- This is the fixed half of a hinge. Two hinges carry the steel cover of an indoor switch box, and the cover opens 180°.
- Datum: the axis of the 3 mm hinge pin. The box's flat steel side wall lies 3.1 mm from it.
- The pin is 48.5 mm long between its heads; the cover's own leaf takes 24 mm of that.
- Cover shut: the lower edge of its rim stands 3.2 mm above the axis, and nothing may touch it as it swings.
- Cover open: the rim lies parallel to the wall, 3.5 mm off it, from 3 to 18 mm below the axis. The leaf must stop it there.
- Load: a 100 N pull on the cover, away from the box, at worst all on one hinge.
- 4,000 a year.

The leaf holds the pin 3.1 mm off the wall and also stops the cover at 180°. One strip of 1.5 mm DC01 does both: cut by laser, curled, and painted with the box.

The curl has a 3.2 mm bore for the 3 mm pin. Half the bore plus the sheet is 1.6 + 1.5 = 3.1 mm, so the flat lies on the wall with no step. The same 3.1 mm is the knuckle's outside radius. A rim's edge at 3.2 clears it by only 0.1 mm; the pin's play in the bore, 0.1 mm to each side, uses that up, and paint takes more, so the rim would rub as it swings. This leaf is therefore welded 0.5 mm lower on the wall, and the cover's designer is asked to set the other leaf 0.5 mm lower on the rim. The cover still shuts at the same height, but its edge stands 3.7 mm above the axis and clears the knuckle by 0.6 mm. Play in both leaves takes up to 0.2 mm of that and two coats of paint about 0.2 mm, so 0.2 mm is left. Open, the rim lies 0.5 mm further below the axis, and the toe still meets its flat side.

The leaf is 24 mm wide, so both leaves fit on the pin with a little play. A 100 N pull tries to open the curl: 100 × 2.35 / 9 = 26 MPa, which is low for this steel.

Below the curl the flat gives room for spot welds. Its end is then bent out by about 30° into a toe. The tip stands 3.4 mm off the wall, where the open cover's rim comes to rest on it.

The part in CadQuery (millimetres):

```python
"""Box leaf. The pin's axis is z; x runs down the wall, y away from it."""

from math import atan2, cos, radians, sin, tan
import cadquery as cq

BOX_LEAF_T = 1.5
LEAF_WIDTH = 24
KNUCKLE_R = 1.6

t = BOX_LEAF_T

back = -KNUCKLE_R - t

# The toe bends away from the wall towards its tip, with an inside radius of t
corner_x = 10.5
tip_x, tip_y = 14.2, back + 2.1
angle = atan2(tip_y - back, tip_x - corner_x)
setback = 2 * t * tan(angle / 2)
bend_x = corner_x - setback

# Middle of the knuckle's three-quarter turn
mid_x, mid_y = cos(radians(135)), sin(radians(135))

result = (
    cq.Workplane("XY")
    .moveTo(-back, 0)
    .threePointArc((-back * mid_x, -back * mid_y), (0, back))
    .lineTo(bend_x, back)
    .tangentArcPoint(
        (corner_x + setback * cos(angle), back + setback * sin(angle)), relative=False
    )
    .lineTo(tip_x, tip_y)
    .lineTo(tip_x - t * sin(angle), tip_y + t * cos(angle))
    .lineTo(bend_x + t * sin(angle), back + 2 * t - t * cos(angle))
    .tangentArcPoint((bend_x, -KNUCKLE_R), relative=False)
    .lineTo(0, -KNUCKLE_R)
    .threePointArc((KNUCKLE_R * mid_x, KNUCKLE_R * mid_y), (KNUCKLE_R, 0))
    .close()
    .extrude(LEAF_WIDTH / 2, both=True)
)
```
